- In a laser cutting machine, a slide runs up and down in front of an upright aluminium carriage plate. This part closes the space between them from below, against spatter and metal dust, and is the floor on which a bellows stands.
- Datum: the carriage plate's front face and its lower edge. The plate is 20 mm thick and 300 wide.
- Bellows: 272 wide, from 2 to 58 in front of the face. It folds down to 65 high.
- The slide's lower end plate, to which the bellows' top is fixed, comes down to 18 above the edge.
- The slide's main plate passes down in front of this part, its back 60 in front of the face.
- The sheet being cut lies 146 or more below the edge.
- It carries only the bellows, and is accelerated at 1 g with the carriage.
- 100 machines a year, one in each.

The folded bellows sets the height. The slide stops 18 mm above the plate's edge, and the bellows needs 65. I put the floor 51 below the edge, which gives 69.

One fold does most of the job: an upright that closes the back, and a floor. It is laser-cut from 4 mm 5052-H32, which takes a 6 mm inside radius without cracking and can be welded to the aluminium carriage.

- The upright stands under the plate's edge, its outer face 10 behind the plate's front. The bend then ends level with that front, so the bellows, which starts 2 further on, rests on flat sheet.
- The floor ends 58 in front of the face. That carries the whole bellows and leaves 2 to the passing slide.
- At 276 wide it reaches 2 past the bellows on either side.

The fold alone leaves the ends open. Below the plate's edge the bellows stands 8 in front of the upright, and a slot 8 wide and 51 high at each end lets dust in. So an end piece is welded on at either side, of the same sheet, 20 wide and 55 high, flush with the upright's outer face: it laps the bellows by 8 and clears it by 2. It is welded from outside, so that no bead stands in that gap. Over both end pieces the part is 284 wide, within the plate's 300.

CAD program (CadQuery, mm):

```python
"""Lift sill. Closes the lift's ways from below.

x runs forward and z up. The carriage plate's front face lies at x = 190, its lower edge at z = 1056 and its middle at y = 0.
"""

import cadquery as cq

CARRIAGE_X = (170, 190)
CARRIAGE_Z = (1056, 1880)
SLIDE_X = (250, 290)
SLIDE_HALF = 138

SLIDE_END_T = 4
LIFT_SILL_Z = 1005
LIFT_BELLOWS_FRONT = (SLIDE_X[0] - 2, SLIDE_X[0] + 10)  # the first is this bellows' front, 2 behind the slide; the second, of another above the slide, isn't used here

BEND_R = 6  # inner radius
END_PIECE_W = 20  # laps the bellows by 8

back, low = CARRIAGE_X[1] - SLIDE_END_T, LIFT_SILL_Z - SLIDE_END_T
face = back - 6

sill = (
    cq.Workplane("XZ", origin=(0, SLIDE_HALF, 0))
    .polyline(
        [
            (face, CARRIAGE_Z[0]),
            (face, low),
            (LIFT_BELLOWS_FRONT[0], low),
            (LIFT_BELLOWS_FRONT[0], LIFT_SILL_Z),
            (face + SLIDE_END_T, LIFT_SILL_Z),
            (face + SLIDE_END_T, CARRIAGE_Z[0]),
        ]
    )
    .close()
    .extrude(2 * SLIDE_HALF)
    .edges(cq.selectors.NearestToPointSelector((face + SLIDE_END_T, 0, LIFT_SILL_Z)))
    .fillet(BEND_R)
    .edges(cq.selectors.NearestToPointSelector((face, 0, low)))
    .fillet(BEND_R + SLIDE_END_T)
)

# End pieces, welded on outside the fold's ends: they shut the slots between upright and bellows
for y in (-SLIDE_HALF - SLIDE_END_T, SLIDE_HALF):
    end_piece = cq.Workplane("XY", origin=(face, y, low)).box(END_PIECE_W, SLIDE_END_T, CARRIAGE_Z[0] - low, centered=False)
    sill = sill.union(end_piece)

result = sill
```
